A glazed cabinet door needs its outer upright, the one that carries the hinges. There is one left and one right door per machine, so 50 uprights a year.

- The door opening is 925 mm high, with a 3 mm gap at top and bottom.
- Top and bottom rails are 40 × 20 mm and butt against the upright's inner edge, flush on both faces. Each rail end has an M6 thread, 18 mm deep, at mid-thickness and 9 mm from the door's top or bottom edge.
- Two hinge leaves, 6 mm thick, lie on the front face. Their M5 countersunk screws sit 20 mm from the outer edge, at 19, 39, 880 and 900 mm from the lower end.
- The pane is 4 mm thick in a rubber channel 10 mm deep, which wants a 6 mm groove.
- The door weighs about 5 kg and hangs only on these hinges.

The upright must match the rails, hold the pane and give the hinge screws a thread. A 40 × 20 door profile in 6063 has the 6 × 10 mm glazing groove already in its inner edge, so sawing, drilling, tapping and anodising are all that is left. It is cut to 925 − 2 × 3 = 919 mm.

Two countersunk 6.6 mm holes run across the full 40 mm width, 9 mm from each end. Long M6 screws pass through them into the rails, and their heads lie flush in the outer edge, where the gap is only 3 mm.

The four M5 hinge holes go through the 5 mm front wall into the profile's hollow, which gives six turns of thread. The door's weight pulls on a hinge with only about 50 × 147 / 861 = 9 N. The hole pattern is symmetrical end to end, so the same piece turned over serves the other door.

The model, in FreeCAD:

```python
"""Hinge stile."""

import FreeCAD as App
import Part
from FreeCAD import Vector

X = Vector(1, 0, 0)
Y = Vector(0, 1, 0)
CLEAR = {3: 3.4, 4: 4.5, 5: 5.5, 6: 6.6, 8: 9, 10: 11}
BAR = 40
HALF = BAR / 2
FRAME_Z = 80
DECK_Z = 1085
POST_L = DECK_Z - FRAME_Z
MID_POST_L = POST_L - 2 * BAR
DOOR_GAP, DOOR_T, DOOR_CORE = 3, 20, 9
GLAZING_W = 6
GLAZING_DEPTH = 10
DOOR_H = MID_POST_L - 2 * DOOR_GAP
DOOR_Z = FRAME_Z + BAR + DOOR_GAP
HINGE_Z, HINGE_ROWS = (DOOR_Z + 29, DOOR_Z + DOOR_H - 29), (-10, 10)


def drill(shape, d, mouths, way, depth):
    return shape.cut([Part.makeCylinder(d / 2, depth, mouth, way) for mouth in mouths])


def countersink(shape, size, mouths, way, depth):
    shape = drill(shape, CLEAR[size], mouths, way, depth)
    return shape.cut([Part.makeCone(1.12 * size, size / 2, 0.62 * size, mouth, way) for mouth in mouths])


def rounded_bar(x, length, width, radius):
    """Upright bar of the door's height, centred on (x, 0), with rounded corners."""
    bar = Part.makeBox(length, width, DOOR_H, Vector(x - length / 2, -width / 2, 0))
    return bar.makeFillet(radius, [e for e in bar.Edges if abs(e.Length - DOOR_H) < 1e-6])


def door_stile():
    """Door profile 40 x 20: a screw port toward the outer edge (-x), a glazing groove in the inner one."""
    port = Part.makeCylinder(2.5, DOOR_H, Vector(DOOR_CORE - HALF, 0, 0))
    hollow = rounded_bar(1, 12, 10, 1)
    groove = Part.makeBox(2 * GLAZING_DEPTH, GLAZING_W, DOOR_H, Vector(HALF - GLAZING_DEPTH, -GLAZING_W / 2, 0))
    bar = rounded_bar(0, BAR, DOOR_T, 2).cut([port, hollow, groove])
    return countersink(bar, 6, [Vector(-HALF, 0, z) for z in (DOOR_CORE, DOOR_H - DOOR_CORE)], X, BAR)


stile = door_stile()
hinge_holes = [Vector(0, -DOOR_T / 2, z + row - DOOR_Z) for z in HINGE_Z for row in HINGE_ROWS]
result = drill(stile, 5, hinge_holes, Y, DOOR_T / 2)
Part.show(result)
```
